In a robot's base, a 750 W servo motor of 3.4 kg drives a belt and has to be held so that it can slide 1.5 mm each way to tension it. Measure from the motor's axis, with x toward the driven pulley's axis at 53.8 mm. The motor has an 80 mm square frame, a 70 mm pilot and four holes for M5 on a 90 mm circle, at 45° to x. The base offers four M5 threads at (7.2, ±46.7) and (36.8, ±63.8), in pads on the shaft side; their screws go in from the motor's side. Cables rise through a 26 mm circle about the driven axis. The driven pulley begins 9 mm above the motor's face. The belt pulls 255 N at peak, 17.5 mm above that face. 400 are needed yearly.

The piece is a flat plate between motor and pads. I mill it from 6 mm 6061-T6, which stays 3 mm under the driven pulley and gives the M5 threads more than one diameter of depth.

A 70.04 mm hole takes the motor's pilot and lets the pulley through. Four M5 threads hold the motor. The four slots for the base screws are 5.5 mm wide with 3 mm between end centres, all along x, so the motor slides by the 1.5 mm asked each way and stays square to the belt.

The four screws stand on one side of the motor's axis, toward the belt, because the pads are there. The outline follows them and the motor's corners. Toward the driven axis the edge has a hollow of 15 mm radius. It clears the cables by 2 mm, and by 0.5 mm with the plate slid fully forward, and leaves 3.8 mm of metal beside the pilot hole.

The model, in CadQuery:

```python
"""J1 motor plate."""

import math
import cadquery as cq

CLEARANCE = {2.5: 2.9, 3: 3.4, 4: 4.5, 5: 5.5, 6: 6.6, 8: 9.0}


def ring(circle, count, turn=0, centre=(0, 0)):
    angles = [math.radians(turn + k * 360 / count) for k in range(count)]
    return [(centre[0] + circle / 2 * math.cos(a), centre[1] + circle / 2 * math.sin(a)) for a in angles]


def both(points):
    """The points and their mirror images."""
    return [q for p in points for q in (p, (p[0], -p[1]))]


def mirrored(half, *middle):
    return [*half, *middle, *[(x, -y, r) for x, y, r in half[::-1]]]


def belt_centres(pitch, driver, driven, length):
    free, step = length - pitch * (driver + driven) / 2, pitch * (driven - driver) / math.pi
    return (free + math.sqrt(free**2 - 2 * step**2)) / 4


SLIP = 0.04
MOTOR_PILOT, MOTOR_CIRCLE, MOTOR_SCREW = 70, 90, 5
RING_CIRCLE = 132
J1_CENTRES = belt_centres(5, 22, 36, 255)
TENSION = 1.5  # a motor plate slides so far each way
J1_PLATE = 6
J1_PLATE_POINTS = both(ring(RING_CIRCLE, 12, 15)[1:3])
PLATE_SCREW = 5


def wrap(circles):
    """Where a taut line arrives at, turns round and leaves each circle (x, y, r), anticlockwise; a negative r is a hollow."""
    normals = []
    for a, b in zip(circles, circles[1:] + circles[:1]):
        lean = (a[2] - b[2]) / math.dist(a[:2], b[:2])
        normals.append(math.atan2(b[1] - a[1], b[0] - a[0]) - math.acos(lean))
    arcs = []
    for (x, y, r), first, last in zip(circles, normals[-1:] + normals, normals):
        sweep = (last - first) % math.tau if r >= 0 else -((first - last) % math.tau)
        arcs.append([(x + r * math.cos(a), y + r * math.sin(a)) for a in (first, first + sweep / 2, last)])
    return arcs


# Seen from the shaft's end, about the motor's axis, with the driven pulley toward +x.
edge = mirrored([(-32, -32, 8), (4, -46.5, 5.5), (12, -60, -8), (38, -63.8, 6), (38, -18, 6)], (J1_CENTRES, 0, -15))
slots = [(J1_CENTRES - x, y) for x, y in J1_PLATE_POINTS]

arcs = wrap(edge)
outline = cq.Workplane("XY").moveTo(*arcs[-1][2])
for start, middle, end in arcs:
    outline = outline.lineTo(*start).threePointArc(middle, end)
plate = outline.close().extrude(J1_PLATE)

# The slots, the pilot and the motor's threads
result = (
    plate
    .pushPoints(slots)
    .slot2D(2 * TENSION + CLEARANCE[PLATE_SCREW], CLEARANCE[PLATE_SCREW])
    .cutThruAll()
    .pushPoints([(0, 0)])
    .circle((MOTOR_PILOT + SLIP) / 2)
    .cutThruAll()
    .pushPoints(ring(MOTOR_CIRCLE, 4, 45))
    .circle(MOTOR_SCREW / 2)
    .cutThruAll()
)
```
